A robot wheel needs a ring that ties its tyre to the rotor of the motor inside. We make 80 a year.

Measure from the wheel's mid-plane, with z outward. The solid rubber tyre has a 134.04 mm bore and is 68 mm wide. The rotor's magnet ring is 112 mm outside, 102 mm inside and 40 mm long, and must sit centred on z = 0. It goes in from the outer side. Side covers close both ends at z = ±28, each with six M4 screws on a 122 mm circle. The outer cover has a 112 mm spigot and the inner one a 109 mm spigot, both 2 mm long. The covers hold the wheel's bearings.

It carries 450 N from the ground and 30 N m of peak motor torque, outdoors in the wet.

What matters here is roundness: magnets, tyre and both cover spigots must run about one axis. I turn the ring from 6061, 134 mm outside and 56 mm wide.

The bore is 112.06 mm, which leaves a thin, even gap for adhesive round the magnet ring. It runs in from the outer face as far as z = −20. There it steps down to 109.06 mm, and the 1.5 mm ledge stops the magnets exactly in the middle. The same smaller bore centres the inner cover. At 30 N m the glue sees 536 N over 14,070 mm², about 0.04 N/mm², so the joint needs no key.

The wall is 11 mm thick because the M4 threads run into its ends. On the 122 mm circle they keep about 3 mm of metal toward the bore and 4 mm toward the tyre. Each thread is 10 mm deep.

The model, in OpenSCAD:

```openscad
// Rim.

$fn = 96;

RIM_D = 134;
RIM_W = 56;
COVER_PCD = 122;
MAGNET_RING_D = 112;
HUB_STACK = 40;
M4_PITCH = 0.7;
eps = 0.01;

// Seats on a bolt circle about z.
module ring_of(pcd, count, z, start = 0) {
    for (k = [0 : count - 1])
        rotate([0, 0, start + 360 * k / count])
            translate([pcd / 2, 0, z])
                children();
}

module drilled(d, depth) {
    translate([0, 0, -depth])
        cylinder(d = d, h = depth + eps);
}

module tapped(m, pitch, depth) {
    drilled(m, depth);
    drilled(m - pitch, depth + 2 * pitch);
}

module rim() {
    r = RIM_D / 2;
    half = RIM_W / 2;
    bore = MAGNET_RING_D / 2 + 0.03;
    lip = bore - 1.5;

    difference() {
        rotate_extrude($fn = 360)
            polygon([
                [lip, -half + 0.3], [lip + 0.3, -half],
                [r - 0.5, -half], [r, -half + 0.5],
                [r, half - 1], [r - 1, half],
                [bore + 0.5, half], [bore, half - 0.5],
                [bore, -HUB_STACK / 2],
                [lip, -HUB_STACK / 2]
            ]);

        for (side = [0, 1])
            mirror([0, 0, side])
                ring_of(COVER_PCD, 6, half, start = 15)
                    tapped(4, M4_PITCH, 10);
    }
}

rim();
```
